A compound gear passes a small motor's drive to the next stage inside a greased gearbox for an indoor robot. It runs free on a fixed 2 mm steel pin. Heights are from the face of the gear below it on the same pin.

- Driven by: an 8-tooth pinion, module 0.5, 20 degrees, profile shift +0.4, axis 9.5 mm away, between heights 0.7 and 4.3.
- Drives: a 36-tooth gear, same module, profile shift -0.4, axis 11.25 mm away, 18.7 mm in diameter, between 0.45 and 1.65.
- A 5.4 mm shaft stands on that second axis from height 1.8 up.
- End stop: a fixed boss at height 3.45.
- Speed: 6,400 rpm unloaded.
- Torque: 10.7 N mm at stall, before friction.
- Quiet enough for a classroom.
- 12,000 a year.

The centre distances settle the teeth: 9.5 mm against 8 teeth needs 30, and 11.25 mm against 36 needs 9. I mould both as one acetal piece, which runs on steel with little friction and noise.

The mates' profile shifts ask for +0.4 on the 9 teeth and -0.4 on the 30. The positive shift thickens the small pinion's roots and leaves 0.75 mm of plastic between them and the 2.1 mm bore. At stall its teeth carry 10.7/2.25 = 4.8 N over the mate's 1.2 mm face, about 26 MPa, which is under half of acetal's yield strength of some 60 MPa.

The pinion is 1.95 mm high, so the larger wheel clears the driven gear even when it rests on the gear below. That wheel is 1.2 mm thick and passes 0.7 mm from the neighbouring shaft. At 3.15 mm in total, the gear keeps 0.3 mm of end play.

A ring 0.4 mm deep is sunk into the wheel's top face. The moulding gate lies in it, so its stub touches nothing.

The part in build123d (millimetres):

```python
"""First gear."""

from math import acos, cos, degrees, pi, radians, sin, tan
from build123d import *

SIDES = (-1, 1)
ON_FLOOR = (Align.CENTER, Align.CENTER, Align.MIN)
LEAD_IN = 0.3
PIN_RUN_BORE = 2.1
MODULE, PRESSURE_ANGLE = 0.5, 20
FIRST_TEETH = 30
SMALL_TEETH = 9
SHIFT = 0.4
PINION_ADDENDUM = 0.9
WHEEL_ADDENDUM = 1.1
TOOTH_DEPTH = 2.2
PINION_BACKLASH, WHEEL_BACKLASH, ROOT_R = 0.04, 0.06, 0.15
END_PLAY = 0.15
WHEEL_GAP = 0.45
THRUST_D = 6.6
SECOND_WHEEL_H = 1.2
FIRST_WHEEL_H = 1.2
FIRST_PINION_H = SECOND_WHEEL_H + 2 * WHEEL_GAP - END_PLAY
WEB_R = 5.3
THIN_WELL = 0.4


def polar(r, angle):
    return r * cos(radians(angle)), r * sin(radians(angle))


def lead_in(d, align):
    """A chamfer at the mouth of a hole, which runs on upward (ON_FLOOR) or downward."""
    Cone(*(d / 2 + LEAD_IN, d / 2 - LEAD_IN)[::1 if align == ON_FLOOR else -1], 2 * LEAD_IN, align=align, mode=Mode.SUBTRACT)


def teeth(count, shift, z=0):
    """Involute teeth, each flank drawn as an arc; the first tooth points along +x."""
    alpha = radians(PRESSURE_ANGLE)
    pitch = MODULE * count / 2
    addendum, backlash = (PINION_ADDENDUM, PINION_BACKLASH) if shift > 0 else (WHEEL_ADDENDUM, WHEEL_BACKLASH)
    base, tip = pitch * cos(alpha), pitch + MODULE * (shift + addendum)
    root = tip - MODULE * TOOTH_DEPTH
    thickness = MODULE * (pi / 2 + 2 * shift * tan(alpha)) - backlash

    def flank(r, side):
        roll = acos(base / max(r, base))
        return polar(r, side * degrees(thickness / 2 / pitch + tan(alpha) - alpha - tan(roll) + roll))

    def foot(side):
        return Vector(flank(root, side)).rotate(Axis.Z, side * degrees(ROOT_R / root))

    low = max(root + ROOT_R, base)
    with BuildLine(mode=Mode.PRIVATE) as tooth:
        for side in SIDES:
            TangentArc(flank(root + ROOT_R, side), foot(side), tangent=-Vector(flank(root, side)))
            if root + ROOT_R < base:
                Line(flank(root + ROOT_R, side), flank(base, side))
            ThreePointArc(flank(low, side), flank(0.6 * low + 0.4 * tip, side), flank(tip, side))
        Line(flank(tip, -1), flank(tip, 1))
        Line(foot(1), foot(-1).rotate(Axis.Z, 360 / count))
    with BuildSketch(Plane.XY.offset(z)) as gear:
        make_face([Rot(Z=360 * k / count) * edge for k in range(count) for edge in tooth.edges()])
    return gear.sketch


def web_ring(z):
    """Where a wheel is cored out, between its hub and its rim."""
    with BuildSketch(Plane.XY.offset(z)) as ring:
        Circle(WEB_R)
        Circle(THRUST_D / 2, mode=Mode.SUBTRACT)
    return ring.sketch


pinion = SMALL_TEETH
pinion_shift = SHIFT
pinion_h = FIRST_PINION_H
wheel = FIRST_TEETH
wheel_h = FIRST_WHEEL_H
well = THIN_WELL

with BuildPart() as gear:
    extrude(teeth(pinion, pinion_shift), pinion_h, dir=(0, 0, 1))
    extrude(teeth(wheel, -SHIFT, pinion_h), wheel_h, dir=(0, 0, 1))
    extrude(web_ring(pinion_h + wheel_h), -well, mode=Mode.SUBTRACT)
    Hole(PIN_RUN_BORE / 2, pinion_h + wheel_h)
    lead_in(PIN_RUN_BORE, ON_FLOOR)

result = gear.part
```
